Each coil of a motor's stator is made as four columns of turns, side by side in the slots and linked in series. Design the column at one edge, with three turns.

The stack is 150 mm long. The coil spans two slots 60° apart about the motor's axis. In one slot it lies between radii of 32 and 37 mm, in the other between 38 and 45 mm. The slots are 5.5 mm wide between their liners at 32.7 mm radius and widen outward; all four columns share that width. Wires enter one at a time through a 2.4 mm slot mouth.

Beyond each end of the stack there are 27 mm of room. There the coil must cross its neighbours, 20° apart, without touching. Both wire ends come out at the rear.

Current is 8.2 A continuous and 33 A in bursts, with the winding at up to 150 °C. We use 90,000 a year.

Four wires must share 5.5 mm, so I choose enamelled copper wire, 1.3 mm over the enamel, at 1.35 mm pitch: 3 × 1.35 + 1.3 = 5.35 mm. It passes the 2.4 mm mouth easily. The copper inside is 1.25 mm in diameter, and 8.2 A through 1.23 mm² is 6.7 A/mm². The enamel is class F.

The column is formed to a diamond on a wire former. Beyond the stack each wire runs straight for a few millimetres, slants toward the middle between its two slots, and loops over from the inner radius to the outer. At the front the innermost wire pairs with the outermost, so the three loops nest inside one another; at the rear there are two loops and the tails. The largest reaches about 22 mm past the stack, within the 27 mm.

Where the wires start to slant depends on the column, in steps of 1 mm, which lets the four columns bend past each other. The two tails stand up to 23 mm at the rear, where they can be joined; one of them leaves the slant a little early.

CAD program (OpenSCAD, mm):

```openscad
// Left coil.

$fn = 96;

STACK_L = 150;
SLOTS = 18;
POLES = 6;
SLOT_SHOULDER = 31;
WEDGE_T = 1;
WIRE_D = 1.3;
WIRE_PITCH = 1.35;
LAYER_PITCH = 1.75;
PHASE_GAP = 1.2;
COIL_STRAIGHT = 4.6;
COIL_STAGGER = 1;
COIL_SLANT = 15.5;
COIL_KNUCKLE = 16.5;
COIL_TAIL = 23;
COIL_LAYERS = [0, 5, 1, 4, 2, 3];  // the wire's places in the slots, from the bore outward, in the order of winding
COIL_COLUMNS = 4;
column = -1.5;  // place from the slot's middle
turns = 3;

function polar(r, angle, z = 0) = [r * cos(angle), r * sin(angle), z];
function unit(v) = v / norm(v);
function reverse(list) = [for (i = [len(list) - 1 : -1 : 0]) list[i]];

// The corners of one wire from the slot to the knuckle. A tail leaves the slant that share early, between two knuckles.
function coil_leg(layer, rear, tail = undef) =
    let (
        side = layer >= len(COIL_LAYERS) / 2 ? 1 : -1,
        r = SLOT_SHOULDER + WEDGE_T + WIRE_D / 2 + layer * LAYER_PITCH + (side > 0 ? PHASE_GAP : 0),
        slot = side * 180 / POLES,
        start = polar(r, slot, COIL_STRAIGHT + side * column * COIL_STAGGER) + polar(column * WIRE_PITCH, slot + 90),
        slant_end = polar(r, column * 360 / SLOTS / COIL_COLUMNS, COIL_SLANT),
        slant = slant_end + (start - slant_end) * (is_undef(tail) ? 0 : tail),
        top = [slant.x, slant.y, is_undef(tail) ? COIL_KNUCKLE : COIL_TAIL]
    )
    [for (p = [start, slant, top]) [p.x, p.y, rear ? STACK_L + p.z : -p.z]];

// One column of a diamond coil that spans one pole: the corners of each of its wires, from knuckle to knuckle.
function coil_wires() = [
    for (k = [0 : 2 * turns - 1])
        let (
            layer = COIL_LAYERS[k],
            tail = k == 0 ? 0 : k == 2 * turns - 1 ? 1 / 11 : undef,
            rear = coil_leg(layer, true, tail),
            front = coil_leg(layer, false)
        )
        k % 2 == 0 ? concat(reverse(rear), front) : concat(reverse(front), rear)
];

// Points of an arc, each with its tangent.
function bend(start, along, inward, r, angle) =
    let (steps = ceil($fn * angle / 360))
    [for (i = [0 : steps])
        let (a = angle * i / steps)
        [start + r * (along * sin(a) + inward * (1 - cos(a))), along * cos(a) + inward * sin(a)]];

// The rounded corner at q, on the way from p to s.
function corner(p, q, s, r) =
    let (a = unit(q - p), b = unit(s - q), angle = acos(a * b))
    bend(q - a * r * tan(angle / 2), a, unit(b - a * (a * b)), r, angle);

// The part of u that is square to the tangent t.
function across(u, t) = unit(u - t * (u * t));

// A round wire along a path of [point, tangent].
module wire_along(path, d) {
    n = $fn;
    last = len(path) - 1;
    sides = [for (i = 0, u = [1, 0, 0]; i <= last; u = across(u, path[i][1]), i = i + 1) across(u, path[i][1])];
    points = [
        for (i = [0 : last])
            let (p = path[i][0], u = sides[i], v = cross(path[i][1], u))
            for (j = [0 : n - 1])
                p + d / 2 * (u * cos(360 * j / n) + v * sin(360 * j / n))
    ];
    faces = [
        [for (j = [0 : n - 1]) j],
        for (i = [0 : last - 1], j = [0 : n - 1])
            let (a = i * n + j, b = i * n + (j + 1) % n)
            each [[a, a + n, b + n], [a, b + n, b]],
        [for (j = [n - 1 : -1 : 0]) last * n + j]
    ];
    polyhedron(points, faces, convexity = 10);
}

wires = coil_wires();
final = wires[len(wires) - 1];

coil = [
    [wires[0][0], unit(wires[0][1] - wires[0][0])],
    for (k = [0 : len(wires) - 1])
        let (wire = wires[k])
        each [
            for (i = [1 : 4]) each corner(wire[i - 1], wire[i], wire[i + 1], WIRE_D),
            // knuckle to the next wire
            if (k < len(wires) - 1)
                let (onward = wires[k + 1][0] - wire[5])
                each bend(wire[5], unit(wire[5] - wire[4]), unit(onward), norm(onward) / 2, 180)
        ],
    [final[5], unit(final[5] - final[4])]
];

wire_along(coil, WIRE_D);
```
